A concrete mixer stands on a rectangular frame, 1,520 × 1,280 mm over its outside faces and 720 mm high at the top; design the member that closes each short side. At both ends it meets a long member at right angles, a channel 180 mm high and 68 mm wide with a 7 mm wall, its web outside and its ends sawn at 45 degrees, and a leg 180 mm wide stands under it, centred 550 mm from its middle. Corner braces push down with about 1 kN each, 362 mm either side of the middle, and on one of the two members a drive shelf with about 1.5 kN of machinery is welded to the outer face. The frame lives outdoors in cement slurry, and 600 members are needed a year.

The loads are small: 1 kN acting 188 mm from the leg's centre is 188 Nm, under 2 MPa in a section this deep. What matters is a sound corner and a flat outer face for the shelf. I use S235 channel, 180 × 68 × 7 mm, with the web outside and the flanges turned inward, so it matches the long members' height and width.

Both ends are sawn at 45 degrees across the flanges. The rail is 1,280 mm long at the web and 1,144 mm at the flange tips. The webs then meet at the outer corner and the flanges meet across their whole 68 mm width, which gives long weld seams and no projecting end.

Sawing stock needs no tooling, and there are no holes, as everything is welded on. It is painted after welding, so the inside of the channel stays open to the brush and the hose.

The model, in CadQuery:

```python
"""Side rail, lying on its web: length along x, height along y, outer face on z = 0, flanges toward +z."""

from math import radians, tan
import cadquery as cq

RAIL = {"w": 180, "h": 68, "wall": 7}
STAND_W = 1280

length, bevel = STAND_W, 45
w, h, wall = RAIL["w"], RAIL["h"], RAIL["wall"]
setback = h * tan(radians(bevel))

bar = (
    cq.Workplane("XZ")
    .polyline([
        (-length / 2, 0),
        (length / 2, 0),
        (length / 2 - setback, h),
        (-length / 2 + setback, h),
    ])
    .close()
    .extrude(w / 2, both=True)
)
channel = (
    cq.Workplane("XY", origin=(0, 0, wall))
    .rect(length, w - 2 * wall)
    .extrude(h)
)

result = bar.cut(channel)
```
